- The top of a wafer cassette stage is a hinged tray. Shut, it lies on two hinge bushes and on this part, which also levels the cassette.
- Heights count from the upper face of the pan below, an aluminium sheet 2.5 mm thick. The tray's front ledge lies from 11.5 to 20.5 mm and has an M5 thread right through it. The tray's wall runs all round and reaches down to 3.5 mm below the pan's upper face, so no spanner gets under the ledge while the tray is shut.
- The cassette plate lies on the ledge. A Ø6 mm hole in it, in line with the thread, lets a screwdriver in from above.
- The hinge axis is 176 mm behind.
- Load: a hand's 100 N on the front edge, 193 mm from the hinge, plus 3.1 N m from tray and full cassette: (19.3 + 3.1) N m / 0.176 m = 127 N.
- Levelling is done with the tray shut; the setting must then hold.
- The tray is lifted for service and set down again. Wiped with isopropanol and water.
- Make 150 a year.

Levelling from above with the tray shut calls for a screw with its slot at the upper, threaded end and its foot at the other. I turn it from stainless 303, which cuts cleanly and stands the wiping fluids, and mill the slot last.

- **Ball tip, R2.5 mm:** the tray's angle changes as it is levelled, and a ball still touches at one point where a flat foot would ride on its edge. It may bed slightly into the soft sheet under a heavy hand; the stud can then be reset.
- **M5 thread, 13 mm with its relief:** 8.5 mm sits in the ledge, and the end lies 0.5 mm below the cassette plate before levelling. One turn moves the tip 0.8 mm, which tilts the tray by 0.8 / 176 = 0.26°.
- **Body, Ø8 mm, 7 mm long with the tip:** it leaves 4.5 mm below the ledge for a thin lock nut. The nut is out of reach with the tray shut: slacken it with the tray lifted, shut the tray and set the stud, then lift the tray again and tighten the nut while a screwdriver holds the stud. Tightening takes up the thread's play, so check the level once more.
- **Thread relief, Ø3.8 mm:** the weakest section, at 127 N / 11.3 mm² = 11 MPa.
- **Slot, 0.8 x 1.6 mm:** a small screwdriver fits it through the Ø6 mm hole.

CAD program (OpenSCAD, mm):

```openscad
// Rest stud. With the two hinge bushes it carries the tray on three points; turning it levels the cassette.
// Drawn upside down: in service +z points down, and z = 0, where thread and body meet, lies 7 mm above the pan.

$fn = 96;

LEAD_IN = 0.5;
REST_D = 8;
REST_H = 7;
REST_R = 1.5;
REST_TIP_R = 2.5;
REST_TIP_H = 1.5;
REST_THREAD_L = 13;
REST_SLOT_W = 0.8;
REST_SLOT_DEEP = 1.6;
RELIEF_W = 2;
REST_M = 5;
PITCH = 0.8;  // M5
eps = 0.01;

// The groove in which an outside thread ends.
function relief_d(d, pitch) = d - 1.5 * pitch;

// Points on an arc about c, from angle a0 to a1.
function arc(c, r, a0, a1, n = $fn / 4) =
    [for (i = [0:n]) let (a = a0 + (a1 - a0) * i / n) c + r * [cos(a), sin(a)]];

body_h = REST_H - REST_TIP_H;
tip_z = REST_H - REST_TIP_R;

module stud_profile() {
    polygon(concat(
        [
            // thread with its lead-in
            [0, -REST_THREAD_L],
            [REST_M / 2 - LEAD_IN, -REST_THREAD_L],
            [REST_M / 2, -REST_THREAD_L + LEAD_IN],
            // relief
            [REST_M / 2, -RELIEF_W],
            [relief_d(REST_M, PITCH) / 2, -RELIEF_W],
            [relief_d(REST_M, PITCH) / 2, 0],
            // body
            [REST_D / 2, 0]
        ],
        arc([REST_D / 2 - REST_R, body_h - REST_R], REST_R, 0, 90),
        // round tip
        arc([0, tip_z], REST_TIP_R, asin((body_h - tip_z) / REST_TIP_R), 90)
    ));
}

difference() {
    rotate_extrude() stud_profile();

    // screwdriver slot
    translate([-REST_D / 2, -REST_SLOT_W / 2, -REST_THREAD_L - eps])
        cube([REST_D, REST_SLOT_W, REST_SLOT_DEEP + eps]);
}
```
